The cap closes a small drone's tail and holds down the battery plug, which is pulled upward with an assumed 30 N whenever the pack is unplugged. Taking the craft's centre on the floor as datum (y rear, z up, mm), the plug is 10.2 x 5.2 x 10.7 and stands loose at (0, 62.3) on ledges at z 15.4, with live solder cups below it and a circuit board at z 14.4 to 15.4 just behind them; the cap rests on the hull's tray, 25 wide, at z 16.5 back to y 77.8, and on two posts at (±8.8, 58.7), z 24, that take M2 screws from above. The motor deck's top beside it is at z 26.5, use is dry, and we build 5,000 a year.

The 30 N pull decides how the plug is held. A lip around the cap's window overlaps the plug's rim by 0.45 mm and is 0.8 mm thick. Its edge is about 25 mm long, so the shear stress is 30 / (25 x 0.8) = 1.5 MPa, which polycarbonate carries easily. The plug needs no glue and comes free when two screws are taken out.

A collar round the plug's rear half keeps it upright. From its rear side a thin wall runs down to z 14.4, between the live solder cups and the edge of the board.

The front of the cap is level with the deck. Behind the plug it slopes down to the tray in a shell about 1.5 mm thick, with nine ribs on the slope. The mould parts along the lower edge, and two slides form the pockets in the sides. All nine ribs end in an upright face at y 77.3, drafted like the sides: cut square to the slope, each rib's tip would overhang it by 0.3 mm and lock the cap in the upper half. The screws are countersunk.

CAD program (build123d, mm):

```python
"""Tail cap."""

from functools import cache
from math import radians, sin, tan
from build123d import *

DECK = 26.5  # top of the motor plate
PLATE_T = 2.5
UNDER_DECK = DECK - PLATE_T
DRAFT = 0.6
M2_CLEAR = 2.2
M2_SINK = 4.5
TAIL_POST = (8.8, 58.7)
BAY_REAR = 64
TAIL_X = 12.5
TAIL_END = 77.8
TRAY_TOP = 16.5
TAIL_CORNER = 1
CAP_FRONT, CAP_WALL, CAP_KNEE = 55, 1.3, 18.7
CAP_TOP = [(TAIL_END, TRAY_TOP), (TAIL_END - 0.05, CAP_KNEE), (70.8, DECK, 1.5)]
CAP_UNDER = [(CAP_FRONT + 0.05, DECK, 0.6), (CAP_FRONT, UNDER_DECK), (BAY_REAR - 0.1, UNDER_DECK, 1.5), (BAY_REAR + 0.1, TRAY_TOP)]
CAP_RIBS, CAP_RIB_PITCH, HORN_W = 9, 2.1, 2.6
CAP_POCKETS = [[(65.6, 17.6, 0.4), (75.4, 17.6, 0.4), (65.6, 24, 0.4)], [(66.4, 24.9, 0.4), (75.8, 18.8, 0.3), (70, 26.6, 0.5)]]
XT30 = (10.2, 5.2, 10.7)
XT30_Y = 62.3
XT30_Z = 15.4
PLUG_LIP, PLUG_COLLAR = 0.45, 1.3  # the cap's lip lies on the plug's rim, and holds it down on two ledges of the hull
SHIELD_X = 5.3  # a wall of the cap stands between the plug's sleeved solder cups and the tail board
TAIL_BOARD_Z = 14.4


def anticlockwise(corners):
    return corners if sum(a[0] * b[1] - a[1] * b[0] for a, b in zip(corners, corners[1:] + corners)) > 0 else corners[::-1]


def outline(corners):
    """A face through corners (x, y) or (x, y, radius), each rounded by its radius."""
    corners = anticlockwise(corners)
    points, edges, ends = [Vector(c[0], c[1]) for c in corners], [], []
    for k, corner in enumerate(corners):
        p, r = points[k], corner[2] if len(corner) > 2 else 0
        a, b = (points[k - 1] - p).normalized(), (points[(k + 1) % len(points)] - p).normalized()
        half = radians(a.get_angle(b)) / 2
        ends.append((p + a * r / tan(half), p + (a + b).normalized() * (r / sin(half) - r), p + b * r / tan(half)) if r else (p, p, p))
    for k, (start, middle, end) in enumerate(ends):
        if (start - ends[k - 1][2]).length > 1e-5:
            edges.append(Edge.make_line(ends[k - 1][2], start))
        if (start - end).length > 1e-5:
            edges.append(Edge.make_three_point_arc(start, middle, end))
    return Face(Wire(edges))


def inset(corners, by):
    """The corners of an outline that lies so much further in."""
    corners, out = anticlockwise(corners), []
    for before, c, after in zip(corners[-1:] + corners, corners, corners[1:] + corners):
        a, b = (Vector(p[1] - q[1], q[0] - p[0]).normalized() for p, q in ((before, c), (c, after)))
        move = (a + b) * (by / (1 + a.dot(b)))
        out.append((c[0] + move.X, c[1] + move.Y, *c[2:]))
    return out


def flipped(corners):
    return [(-c[0], *c[1:]) for c in reversed(corners)]


def both(half):
    """The corners of a left half, followed by those of the right."""
    return half + [c for c in flipped(half) if c[0]]


def pair(x, y):
    return [(x, y), (-x, y)]


def prism(plane, corners, amount, taper=0, both_ways=False):
    """An outline extruded from a plane; taper draws its sides in by that angle."""
    if taper:
        far = plane.offset(amount) * outline(inset(corners, abs(amount) * tan(radians(taper))))
        return Solid.make_loft([(plane * outline(corners)).outer_wire(), far.outer_wire()], ruled=True)
    return Solid.extrude(plane.offset(-amount * both_ways) * outline(corners), plane.z_dir * amount * (1 + both_ways))


def xt30_plan(grow=0):
    w, h = XT30[0] / 2 + grow, XT30[1] / 2 + grow
    return [(w, -h, 0.3), (w, h, 0.3), (-w + 1.3, h), (-w, h - 1.3), (-w, -h + 1.3), (-w + 1.3, -h)]


def plug_room():
    """The plug's pocket, open below, and the window in the lip through which the pack's plug enters."""
    rim = Plane((0, XT30_Y, XT30_Z + XT30[2]))
    return prism(rim, xt30_plan(0.1), -13, -DRAFT) + prism(rim.offset(1.5), xt30_plan(-PLUG_LIP), -2, -DRAFT)


@cache
def cap_room():
    with BuildPart() as p:
        add(prism(Plane.YZ, [(60, 10), (TAIL_END - CAP_WALL + 0.1, 10), (TAIL_END - CAP_WALL - 0.05, CAP_KNEE - 0.6), (70.9, UNDER_DECK), (60, UNDER_DECK)], 14, both_ways=True))
        add(prism(Plane.XY.offset(10), both([(TAIL_X - CAP_WALL - 0.2, 50), (TAIL_X - CAP_WALL - 0.2, 85)]), 20, DRAFT), mode=Mode.INTERSECT)
    return p.part


@cache
def make_tail_cap():
    with BuildPart() as p:
        add(prism(Plane.YZ, CAP_TOP + CAP_UNDER, TAIL_X))
        add(prism(Plane.YZ.offset(TAIL_X - HORN_W), [(62, DECK - 0.5), (75, CAP_KNEE), (TAIL_END - 0.05, CAP_KNEE), (70.6, 28.7, 0.8), (65, DECK, 8), (62, DECK)], HORN_W))
        add(prism(Plane.XY.offset(TRAY_TOP), both([(TAIL_X - 0.03, 50), (TAIL_X - 0.03, TAIL_END + 0.05, TAIL_CORNER)]), 14, DRAFT), mode=Mode.INTERSECT)
        for corners in CAP_POCKETS:
            add(prism(Plane.YZ.offset(TAIL_X - 0.5), corners, 1), mode=Mode.SUBTRACT)
        mirror(about=Plane.YZ)
        # ribs down the slope
        with BuildPart(mode=Mode.PRIVATE) as rib:
            with BuildLine(Plane.YZ) as path:
                FilletPolyline((67.4, DECK - 1), (70.75, DECK - 0.45), (TAIL_END - 0.75, CAP_KNEE + 0.15), radius=1.5)
            with BuildSketch(Plane(path.line @ 0, z_dir=path.line % 0)):
                Circle(0.85)
            sweep(path=path.line)
            # an upright lower end, which leaves the mould's upper half freely
            add(prism(Plane.XY.offset(TRAY_TOP), both([(2, 60), (2, TAIL_END - 0.5)]), 14, DRAFT), mode=Mode.INTERSECT)
        with GridLocations(CAP_RIB_PITCH, 0, CAP_RIBS, 1):
            add(rib.part)
        add(cap_room(), mode=Mode.SUBTRACT)
        # the battery plug's socket: a raised rim, a collar behind the plug, and the wall that shields its solder cups
        x, y = XT30[0] / 2 + PLUG_COLLAR, XT30[1] / 2 + PLUG_COLLAR
        with BuildSketch(Plane.XY.offset(DECK)), Locations((0, XT30_Y)):
            RectangleRounded(2 * x, 2 * y, 1.8)
        extrude(amount=0.4, taper=30)
        under = Plane((0, XT30_Y, UNDER_DECK))
        add(prism(under, both([(x, 0), (x, y)]), -2.8, DRAFT))
        add(prism(under, both([(SHIELD_X, XT30[1] / 2 + 0.1), (SHIELD_X, y)]), TAIL_BOARD_Z - UNDER_DECK, DRAFT))
        add(plug_room(), mode=Mode.SUBTRACT)
        with Locations(Plane.XY.offset(DECK + 0.5)), Locations(pair(*TAIL_POST)):
            CounterSinkHole(M2_CLEAR / 2, M2_SINK / 2 + 0.55, 3.5, 90)
    return p.part


result = make_tail_cap()
```
